A rotary table's drive belt is tensioned by pushing the motor's plate down along a wall, and each of these parts holds one of the two M8 hexagon screws that push. Measured from the screw's axis, the wall has two M6 threads, 13 mm deep, 15 mm either side; the plate's arm below lies against the wall, is 15 mm thick and can rise to 14 mm under the level of those threads, and the belt guard's side is 32 mm away. The screw's head is 13 mm across flats and has to turn freely beside the wall, the belt pushes back with about 490 N on each screw (980 N peak pull / 2), and at two a table we use 24 a year.

The screw's distance from the wall comes first. Over the middle of the 15 mm arm it would be 7.5 mm, but the M8 head measures 15 mm over its corners and would scrape the wall. At 10 mm the corners clear by 2.5 mm, and the whole screw still lands on the arm.

A 20 mm square bar puts its own middle at that distance, with 6 mm of steel on either side of the thread. The thread runs through the full 20 mm height. With the M6 holes at mid-height, the underside stays 4 mm above the arm at its highest.

The block is 44 mm long, which covers both M6 holes and leaves 10 mm to the belt guard. The push of 490 N at 10 mm tries to tip it off the wall about its top edge, 10 mm above the screws. That is 245 N on each M6, which is little.

Bright C45 bar already has the right section, so the block is only sawn off, drilled and tapped.

The model, in build123d:

```python
"""Belt jack block, drawn lying on its back: the wall is at z = -20, z points away from it, and y points down along the M8 screw."""

from build123d import *

JACK_BLOCK = (44, 20, 20)
JACK_BOLT_OFF = 15
CLEAR = {3: 3.6, 5: 5.5, 6: 6.6, 8: 9, 10: 11, 12: 13, 16: 17.5, 20: 22}
PX = (1, 0, 0)
PY = (0, 1, 0)
UP = (0, 0, 1)
DOWN = (0, 0, -1)
STANDING, HANGING = (Align.CENTER, Align.CENTER, Align.MIN), (Align.CENTER, Align.CENTER, Align.MAX)
CUT = Mode.SUBTRACT


def place(origin, z_dir=UP, x_dir=None):
    return Location(Plane(origin=origin, x_dir=x_dir or (PY if abs(z_dir[0]) > 0.9 else PX), z_dir=z_dir))


def rod(points, along, d, length, mode=Mode.ADD):
    with Locations(*[place(p, along) for p in points]):
        Cylinder(d / 2, length, align=STANDING, mode=mode)


def drill(points, along, d, depth):
    rod(points, along, d, depth, CUT)


with BuildPart() as piece:
    Box(*JACK_BLOCK, align=HANGING)
    drill([(side * JACK_BOLT_OFF, 0, 0) for side in (-1, 1)], DOWN, CLEAR[6], JACK_BLOCK[2])
    drill([(0, -JACK_BLOCK[1] / 2, -JACK_BLOCK[2] / 2)], PY, 8, JACK_BLOCK[1])

result = piece.part
```
